Two motor leads, 4 and 3.5 mm thick, leave a robot's wrist through a fixed hollow journal while the wrist swings ±120°. This piece turns with the wrist and leads them out.

Requirements, from the wrist's seat at Z = 0, with Z along the swing axis:
- Seat: two M3 threads at Y = ±10. The leads rise between them through a gap 13 mm wide.
- Journal: bore 32 mm, Z = 0.7 to 22.2, ending in a flat flange of 60 mm diameter with flush screws.
- A fixed cover lies at Z = 28.9.
- At mid-swing the leads leave toward +X at about Z = 26.
- Inside bend radius at least 9 mm at both ends of the swing.
- A split rubber insert, 28 mm in diameter and 6 mm high, must be squeezed about 0.8 mm a side, so that it grips the leads and no pull reaches the motor.
- Dry, up to 65 °C. Yearly need: 1,000.

Bending is what breaks these leads, so I start at the outlet. Two round horns of 10 mm radius stand either side of a throat, which is 8 mm wide. Whichever way the wrist swings, the leads wrap round one of them, and 7.5 mm of leads side by side fits the throat. The horns sit between flange and cover, from Z = 22.9 to 27.5, which leaves 0.7 mm below and 1.4 mm above.

The bend radius decides how far out the horns stand. With their centres at X = 10 mm, a square corner of the cup's rim beside the throat would stand 0.5 mm proud of each horn, so a taut lead would bend over an edge instead of a 9 mm radius. I put the centres at X = 13 mm, which buries the corners in the horns, and the leads bend round 9.9 mm or more. The horns reach 29.1 mm from the axis, still within the flange. The leads need 6 mm more slack than at X = 10 mm, about 51 mm in all, and their bow under the cover has 55 mm.

Below them a cup lines the journal. At its widest its radius is 15.2 mm in a 16 mm bore. The cup's own bore is a little over 26 mm, which gives the rubber insert its squeeze. The floor is 2.5 mm thick, with two screw holes and a 12 mm slot for the leads.

Injection moulded PA6 suits the rounded shape and is kind to the leads. The horns are hollowed to keep their walls near the cup's 1.8 mm, so they don't sink. The mould parts under the horns, with 0.8° of draft on the cup and the outsides of the horns. The hollows, 2.8 mm deep, and the floor's openings are drawn straight and need 0.5° before the mould is made.

CAD program (CadQuery, mm):

```python
"""Wrist cable guide. Turns with the wrist and lines its journal. A rubber insert in it grips the motor's leads, which leave between two horns of radius 10.
z runs along the swing axis; the seat, the brief's Z = 0, lies at z = 25.3"""

import math
import cadquery as cq

METRIC = {3: (0.5, 3.4, 5.5), 4: (0.7, 4.5, 7), 5: (0.8, 5.5, 8.5), 6: (1, 6.6, 10), 8: (1.25, 9, 13)}
r, wall, draft = 15.2, 1.8, 0.8
seat, horn_y, top = 25.3, 48.2, 52.8
horns, horn_d = [(13, side * 14) for side in (1, -1)], 20
screws = [(0, side * 10) for side in (1, -1)]
window = 12


def tan(degrees):
    return math.tan(math.radians(degrees))


def level(z):
    return cq.Workplane("XY", origin=(0, 0, z))


def turned(profile):
    """A profile of (radius, height) points, spun about the z axis."""
    return cq.Workplane("XZ").polyline(profile).close().revolve(360, (0, 0), (0, 1))


inner, floor, height = r - wall, seat + 2.5, top - horn_y
foot, throat = (horn_y - seat) * tan(draft), 2 * horns[0][1] - horn_d

body = turned([(0, seat), (r - foot, seat), (r, horn_y), (0, horn_y)]).faces("<Z").edges().chamfer(0.5)

# the horns stand far enough out to bury the corners that the throat's cut leaves in the rim
head = (
    cq.Sketch()
    .circle(r)
    .push([(r, 0)])
    .rect(r, throat + 1, mode="s")
    .reset()
    .push(horns)
    .circle(horn_d / 2)
    .reset()
    .clean()
)
body = body.union(level(horn_y).placeSketch(head).extrude(height, taper=draft))

hollows = (
    level(horn_y + wall)
    .pushPoints(horns)
    .circle(horn_d / 2 - wall)
    .extrude(height)
    .cut(level(horn_y + wall).circle(r).extrude(height))
    .edges("|Z")
    .filter(lambda e: math.hypot(e.Center().x, e.Center().y) < r + 0.1)
    .fillet(1)
)
bore = turned([(0, floor), (inner - foot, floor), (inner + height * tan(draft), top), (0, top)])
leads = level(seat).center((r - 4) / 2, 0).slot2D(r + 4 + window, window).extrude(floor - seat)
screw_holes = level(seat).pushPoints(screws).circle(METRIC[3][1] / 2).extrude(floor - seat)

result = body.cut(hollows).cut(bore).cut(leads).cut(screw_holes)
```
